A gearmotor drives a roller conveyor by a chain that rises from its shaft to the first roller. This part holds the motor under the deck, between two frame tubes.

- The tubes are 60 mm high, and their facing sides are 140 mm apart.
- Shaft axis: 55.2 mm from the first tube's side and 55.8 mm below the tubes' underside.
- Motor: 6.6 kg, centre of mass 110 mm behind its face, face 100 mm square, four M8 threads on an 80 mm square. A 64 mm sprocket on its shaft must pass through.
- The chain runs 35 mm in front of the motor's face and pulls upward with 1.1 kN, 2.2 kN at peak.
- The motor must shift 3 mm up and down to tension the chain.
- Quantity: 20 a year.

The motor hangs below the tubes, so the plate is a T: a 140 x 44 mm bar between the tubes, an 88 mm neck, and a 104 x 110 mm pad for the motor. It is laser cut in one piece from 6 mm S235.

- The bar is 8 mm shorter than the tubes' height at top and bottom, which leaves room for the welds.
- A 72 mm hole lets the 64 mm sprocket through with the motor already assembled.
- Four upright slots, 9 mm wide with 6 mm of travel, give the 3 mm each way for chain tension.

At peak, chain pull and motor weight bend the plate with 2,200 x 32 + 65 x 113 = 78 Nm. At the upper slots 86 mm of width remain, so the stress is 78,000 / 516 = 151 MPa, below the 235 MPa yield. Twist in the bar is tighter: its nearer end takes about 61 Nm, which gives about 126 MPa of shear against 136 MPa at yield. That margin is thin, so the peak pull is to be tested.

The model, in CadQuery:

```python
"""Cell motor plate.

x runs from the cell's middle, y from the conveyor's middle and z up from the floor.
The first tube's side lies at x = -1140, the tubes' underside at z = 615 and the motor's face at y = 425.
"""

import cadquery as cq


def span(size, middle=0):
    return middle - size / 2, middle + size / 2


def grid(xs, ys):
    return [(x, y) for x in xs for y in ys]


CLEAR = {3: 3.4, 4: 4.5, 5: 5.5, 6: 6.6, 8: 9, 10: 11, 12: 13.5}
CELL_W = 2400
DECK_Z = 680
TUBE = 60
DECK_T = 5
HIGH_Z = DECK_Z - DECK_T - TUBE / 2
EDGE_X = (CELL_W - TUBE) / 2
UPPER_CROSS_X = (-EDGE_X, -970, -250, 250, 970, EDGE_X)
ROLLER_PITCH = 180.8
ROLLER_Z = 740
CELL_ROLLERS = [ROLLER_PITCH * k for k in range(-6, 7)]
GEARMOTOR_Z, GEARMOTOR_FACE, GEARMOTOR_BOLTS = ROLLER_Z - ROLLER_PITCH, 425, grid(span(80), span(80))
MOTOR_PLATE_T = 6


def slab(xs, zs, radius):
    return (
        cq.Workplane("XZ", origin=(sum(xs) / 2, GEARMOTOR_FACE + MOTOR_PLATE_T, sum(zs) / 2))
        .rect(max(xs) - min(xs), max(zs) - min(zs))
        .extrude(MOTOR_PLATE_T)
        .edges("|Y")
        .fillet(radius)
    )


x = CELL_ROLLERS[0]
between = (UPPER_CROSS_X[0] + TUBE / 2, UPPER_CROSS_X[1] - TUBE / 2)
zs = span(TUBE - 16, HIGH_Z)

plate = (
    slab(between, zs, 1)
    .union(slab(span(88, x), (GEARMOTOR_Z, zs[1]), 1))
    .union(slab(span(104, x), span(110, GEARMOTOR_Z), 5))
)

openings = (
    cq.Workplane("XZ", origin=(x, GEARMOTOR_FACE + MOTOR_PLATE_T, GEARMOTOR_Z))
    .circle(36)
    .pushPoints(GEARMOTOR_BOLTS)  # slots to tension the chain
    .slot2D(6 + CLEAR[8], CLEAR[8], 90)
    .extrude(MOTOR_PLATE_T)
)

result = plate.cut(openings)
```
